Each lifting beam of a pallet carrier is pushed up by screws that should see no side load. A column beside each screw takes it instead. We need 160 a year.

Heights are from the top face of the column's guide. The guide is 100 mm long and holds two composite bushes of 30 mm bore, from -8.5 to -38.5 and from -69 to -99. With the beam down, a 12 mm thick saddle rests on the guide; it has a 24 mm bore for the column. The beam's pad lies on the saddle, and the beam's top is at 30. The stroke is 168 mm.

An M10 rod comes down from the pad and clamps pad, saddle and column together with a nut below. A collar under the column must meet the guide's lower face at full stroke.

If the brakes grip at 2 m/s² under 800 kg, each column takes 400 N sideways at the beam's top. Dust is wiped off at the guide.

Length follows from the guide and the stroke: 100 + 168 mm below the saddle, so the column still fills both bushes at the top. An 11 mm spigot brings it to 279 mm. The spigot is 1 mm shorter than the saddle is thick, so the rod clamps the saddle between pad and shoulder and not the column's end.

Fully raised, the 400 N acts 206 mm above the upper bush: 82 N m. On a 30 mm shaft with a 14 mm bore, that is 33 MPa. The bore lets the M10 rod through, and its mouth centres the collar.

Hardened shaft steel keeps its surface against the bushes and the wiper. It is bought as solid shaft, drilled through its soft core, turned at both ends and ground to 29.96 mm for a sliding fit. The lower end has a slim 2 mm chamfer, so it enters wiper and bushes without cutting them.

The model, in build123d:

```python
"""Column, drawn with the beam down. Here z counts from the floor; the top face of the guide, the brief's datum, is at z = 330."""

from build123d import *

BEAM_TOP = 360
BEAM_TOP_T = 8
BEAM_PAD_T = 10
BEAM_PAD_Z = BEAM_TOP - BEAM_TOP_T - BEAM_PAD_T
COLUMN_D, COLUMN_BORE, COLUMN_SPIGOT, COLUMN_Z = 30, 14, 24, 62
SADDLE_T = 12
SADDLE_Z = BEAM_PAD_Z - SADDLE_T


def round_section(profile, plane=Plane.XZ):
    """Half the section of a turned piece, from (diameter, z) corners."""
    with BuildSketch(plane) as section:
        Polygon(*[(d / 2, z) for d, z in profile], align=None)
    return section.sketch


SCREW_TOP = BEAM_PAD_Z - 1

d, spigot = COLUMN_D - 0.04, COLUMN_SPIGOT - 0.04
with BuildPart() as column:
    revolve(round_section([(COLUMN_BORE, COLUMN_Z), (d - 2, COLUMN_Z), (d, COLUMN_Z + 2), (d, SADDLE_Z), (spigot, SADDLE_Z), (spigot, SCREW_TOP - 1), (spigot - 2, SCREW_TOP),
                           (COLUMN_BORE, SCREW_TOP)]), Axis.Z)

result = column.part
```
